Background: a stacker's fork is an inverted steel channel welded to the front of an upright back plate. Behind that plate runs a square cross beam. The fork's inner flange pushes on the thin plate, and this part must carry the thrust through to the beam. Measure backward from the plate's rear face and up from the fork's top.

- Fork flange: 4.76 mm thick, from the fork's top to 48 mm below it. The back plate reaches equally low here.
- Beam: 38.1 mm square with 6 mm corner radii, against the plate, its underside 25 mm up.
- Moment from this flange: 390 N·m in the overload test.
- Room with the forks down: a chassis cross member begins 39.7 mm backward, from 15.5 mm below the fork's top downward; a chassis leg begins 9.9 mm to one side of the flange's mid-plane.
- All neighbours are weldable steel, painted afterwards.
- Two per truck, 4,000 a year.

A flat plate in line with the fork's flange carries the thrust in its own plane, so the back plate isn't bent. I laser-cut it from 6.35 mm S355. That is 1.6 mm thicker than the flange, so the two still overlap fully if the jig places one 0.8 mm off. It stays well clear of the leg.

The front edge is welded to the back plate over 73 mm, from the flange's lower edge up to the beam. The top forms a cradle: a shelf under the beam and an arm 25 mm high behind it, which gives weld on two sides. The cradle's inner corner has a 5 mm radius and so clears the beam's 6 mm corner.

The plate is 10 mm deep at the toe and grows to 50 mm under the beam, since the moment builds up along the flange, and this slope also clears the cross member. The full 390 N·m is reached at the fork's top, where the plate is 40.5 mm deep: 390,000 / 1,736 = 225 MPa. The peak lies some 10 mm lower: by the channel's bending stresses about 290 N·m acts there on a depth of 34 mm, which gives 290,000 / 1,223 = 237 MPa. S355 yields at 355 MPa, so the plate holds.

The part in CadQuery (millimetres):

```python
"""Gusset."""

import cadquery as cq

T6 = 6.35
TUBE_R = 6
FORK_H = 48
BEAM, BEAM_Z = 38.1, 44
GUSSET_W = 50
GUSSET_TOP = 50
GUSSET_TOE = 10


def plate(corners, t):
    """A flat sheet from corners (x, y, and a radius if rounded)."""
    sheet = cq.Workplane("XY").polyline([corner[:2] for corner in corners]).close().extrude(t)
    for x, y, *radius in corners:
        if radius:
            sheet = sheet.edges(cq.selectors.NearestToPointSelector((x, y, t / 2))).fillet(*radius)
    return sheet


def gusset_blank():
    seat = BEAM_Z - BEAM / 2
    return [
        (0, -FORK_H),
        (0, seat),
        (-BEAM, seat, TUBE_R - 1),
        (-BEAM, GUSSET_TOP),
        (-GUSSET_W, GUSSET_TOP, 3),
        (-GUSSET_W, seat - 10, 10),
        (-GUSSET_TOE, -FORK_H, 3),
    ], T6


result = plate(*gusset_blank())
```
